This part carries a drill press's motor on two rods, which slide in the head to tension the belts. Origin midway between the rod axes; y across, z up, in mm.

- Rods: at y ±46, 16 thick, each ending in an M10 stud.
- Motor foot: M8 holes at y ±60, z -36 and 54. The motor must be adjustable by 3 up and 8 down, to level its pulley. The foot lies flat on the part, with a round 24 window about each rod's axis for the rod's nut.
- Travel: 13 toward the head and 15 away. Inward, the part stops on a 44 pad centred at z 60.
- Lock knobs: 35 across their wings, at y ±67 to ±80, z 0. Their axes are 30 from the part, 17 when it is pushed in.
- Belt tray: above, at z 90.

The motor weighs 5.5 kg, its axis 82.5 behind the part's head side. Its belt pulls with 153 N at up to z 150. Build 10,000 a year.

All the interfaces lie in one plane, so a flat plate is enough. I blank it from 4 mm mild steel, 150 x 134 mm, with every hole pierced in the press, and paint it.

The rods' M10 studs pass through 10.2 mm holes. That small play holds the rods near their spacing, so they slide without binding. The four motor holes are upright slots, 9 mm wide and 20 mm long. They have room for the motor to go 3 mm up and 8 mm down until its pulley is level with the others. But the rods' nuts, 18.5 mm across corners, stand in the foot's windows, and round ones of 24 mm would stop it after 2.8 mm either way. I therefore ask the motor's designer to make those windows upright slots too, 24 mm wide and 35 mm high, from 15 mm below the rod axes to 20 mm above. The nuts then still have 2.8 mm to spare with the motor fully up or down.

A knob's wings sweep 17.5 mm from its axis, but the pushed-in plate comes within 17 mm. Each side therefore has a notch, 20 mm deep and 34 mm high, beside the knob. The notch leaves 3.9 mm of steel next to the rod's hole.

The plate reaches up to z 78. There it covers most of the stop pad and stays 12 mm under the belt tray.

CAD program (OpenSCAD, mm):

```openscad
// Motor plate, drawn flat: x is the brief's y, and y is the brief's z less 11. The side toward the head lies on z = 0.
// Sizes that end in _Z are heights over the floor, where the rod axes lie at HEAD_Z + ROD_H = 640.

$fn = 96;

CLEAR_8 = 9;
HEAD_Z = 602;
ROD_Y = 46;
ROD_H = 38;
PLATE_Z = 651;
PLATE_W = 150;
PLATE_H = 134;
PLATE_T = 4;
PLATE_R = 6;
PLATE_NOTCH = [20, 34];
PLATE_NOTCH_Z = 638;
PLATE_SLOT = [-8, 3];  // ends of the slots, from the motor's bolts: they let its pulley be set level with the others
ROD_HOLE = 10.2;
FOOT_Z = 649;
FOOT_HOLES = [120, 90];

eps = 0.01;

function wide(width, middle = 0) = [middle - width / 2, middle + width / 2];

// The plate, with a notch in each side beside the lock knobs.
module outline() {
    edge = PLATE_W / 2;
    floor_x = edge - PLATE_NOTCH[0];
    notch = wide(PLATE_NOTCH[1], PLATE_NOTCH_Z - PLATE_Z);
    half = [
        [edge, -PLATE_H / 2], [edge, notch[0]], [floor_x, notch[0]],
        [floor_x, notch[1]], [edge, notch[1]], [edge, PLATE_H / 2]
    ];
    corners = concat(half, [for (i = [len(half) - 1 : -1 : 0]) [-half[i][0], half[i][1]]]);

    // Round the inner corners, then the outer ones: the last offset works first.
    offset(r = PLATE_R) offset(delta = -PLATE_R)
        offset(r = -PLATE_R) offset(delta = PLATE_R)
            polygon(corners);
}

// The holes for the rods.
module rod_holes() {
    rods = HEAD_Z + ROD_H - PLATE_Z;
    for (x = [-ROD_Y, ROD_Y])
        translate([x, rods]) circle(d = ROD_HOLE);
}

// The slots for the motor.
module motor_slots() {
    for (x = wide(FOOT_HOLES[0]), y = wide(FOOT_HOLES[1], FOOT_Z - PLATE_Z))
        hull()
            for (end = PLATE_SLOT)
                translate([x, y + end]) circle(d = CLEAR_8);
}

difference() {
    linear_extrude(PLATE_T) outline();
    translate([0, 0, -eps])
        linear_extrude(PLATE_T + 2 * eps) {
            rod_holes();
            motor_slots();
        }
}
```
